The base ties a small linear stage together and bolts it to a flat machine plate. Measure x from its free end and y from its centreline.

- Machine: eight M3 cap screws from above at x = 22, 62, 102, 142, y = ±16, heads below the top face.
- Guide rail: on the centreline, four M3 screws at the same x, reaching 6.5 below the top face.
- Two uprights stand at x = 0 to 10 and 149 to 164. Each is held by two M4 x 10 cap screws from below at y = ±11.5 and set by two 2.5 mm dowels at y = ±18, both at mid-foot (x = 5 and 156.5). The M4 screws must reach 6.4 into the upright.

The screw pushes the second upright either way with 525 N, 27 above the top face; 505 N rests on the rail. Keep it under 200 g. Indoors, dry. 2,000 a year.

Everything here is a hole pattern in a flat plate, so I mill it from flat bar: 164 x 42 x 8 in 6061-T6, black anodised. In steel it would weigh about 410 g; in aluminium it stays under 150.

The 8 mm comes from the screws. The rail's screws reach 6.5 down and must not touch the machine plate. The M4 heads are sunk 4.4 from below, which leaves 3.6 under the head and 6.4 of screw for the upright.

The top set-up cuts the rail threads, the machine's counterbores (6.5 x 3.5) and the dowel holes, so both hole patterns share one reference. The rail's own holes are 3.5, so it can still shift 0.25 either way on its M3 screws; a gauge laid on the dowels sets it parallel within 0.02 while they are tightened. The dowel holes are reamed to 2.48 for a press fit, 5 deep, with 1 mm of smaller drilling below and 2 mm of floor left. The second set-up adds the four counterbores underneath.

The model, in FreeCAD:

```python
"""Base."""

import FreeCAD as App
import Part
from FreeCAD import Vector

CLEAR = {2: 2.4, 2.5: 2.7, 3: 3.4, 4: 4.5}
EDGE = 0.3
WIDTH, BASE_T, SPAN, END_T, BRACKET_T = 42, 8, 139, 10, 15
BRACKET_X = END_T + SPAN
BASE_L = BRACKET_X + BRACKET_T
MOUNT_ROWS, MOUNT_CB, MOUNT_CB_DEPTH = 32, 6.5, 3.5
FOOT_SCREWS = 23
FOOT_CB = 8
FOOT_CB_DEPTH = 4.4
DOWEL_D, DOWEL_L, DOWEL_SPAN = 2.5, 10, 36  # ISO 2338 m6: two set each upright on the base
DOWEL_GRIP = 0.02
DOWEL_DRILL = 2.3
DOWEL_ROOM = 1
RAIL_PITCH = 40
RAIL_HOLES = 4
BASE_HOLES_X = [BASE_L / 2 + (k - (RAIL_HOLES - 1) / 2) * RAIL_PITCH for k in range(RAIL_HOLES)]
MOUNT_SPOTS = [(x, s * MOUNT_ROWS / 2) for s in (-1, 1) for x in BASE_HOLES_X]
FOOT_SPOTS, DOWEL_SPOTS = ([(x, s * span / 2) for x in (END_T / 2, BASE_L - BRACKET_T / 2) for s in (-1, 1)] for span in (FOOT_SCREWS, DOWEL_SPAN))
BASE_DOWEL = dict(d=DOWEL_D - DOWEL_GRIP, depth=DOWEL_L / 2, mouth=EDGE)


def dowel_hole(d, depth, mouth):
    """A blind reamed hole below z = 0, with a chamfered mouth."""
    core, floor = DOWEL_DRILL / 2, -depth - DOWEL_ROOM
    drilled = Part.makeCylinder(core, DOWEL_ROOM, Vector(0, 0, floor))
    reamed = Part.makeCylinder(d / 2, depth - mouth, Vector(0, 0, -depth))
    flare = Part.makeCone(d / 2, d / 2 + mouth, mouth, Vector(0, 0, -mouth))
    return drilled.fuse(reamed).fuse(flare)


def counterbore_hole(start, direction, radius, cb_radius, cb_depth):
    """A through hole with a counterbore at its start."""
    through = Part.makeCylinder(radius, BASE_T, start, direction)
    return through.fuse(Part.makeCylinder(cb_radius, cb_depth, start, direction))


def rims(part):
    """The outlines of a piece's two end faces."""
    box = part.BoundBox
    return [e for e in part.Edges if min(abs(e.CenterOfMass.z - z) for z in (box.ZMin, box.ZMax)) < 1e-3]


pin_hole = dowel_hole(**BASE_DOWEL)
base = Part.makeBox(BASE_L, WIDTH, BASE_T, Vector(0, -WIDTH / 2, 0))
base = base.makeChamfer(EDGE, rims(base))

up, down = Vector(0, 0, 1), Vector(0, 0, -1)
holes = [counterbore_hole(Vector(x, y, BASE_T), down, CLEAR[3] / 2, MOUNT_CB / 2, MOUNT_CB_DEPTH) for x, y in MOUNT_SPOTS]
holes += [Part.makeCylinder(3 / 2, BASE_T, Vector(x, 0, 0)) for x in BASE_HOLES_X]
holes += [pin_hole.translated(Vector(x, y, BASE_T)) for x, y in DOWEL_SPOTS]
holes += [counterbore_hole(Vector(x, y, 0), up, CLEAR[4] / 2, FOOT_CB / 2, FOOT_CB_DEPTH) for x, y in FOOT_SPOTS]
for hole in holes:
    base = base.cut(hole)

result = base.removeSplitter()
Part.show(result)
```
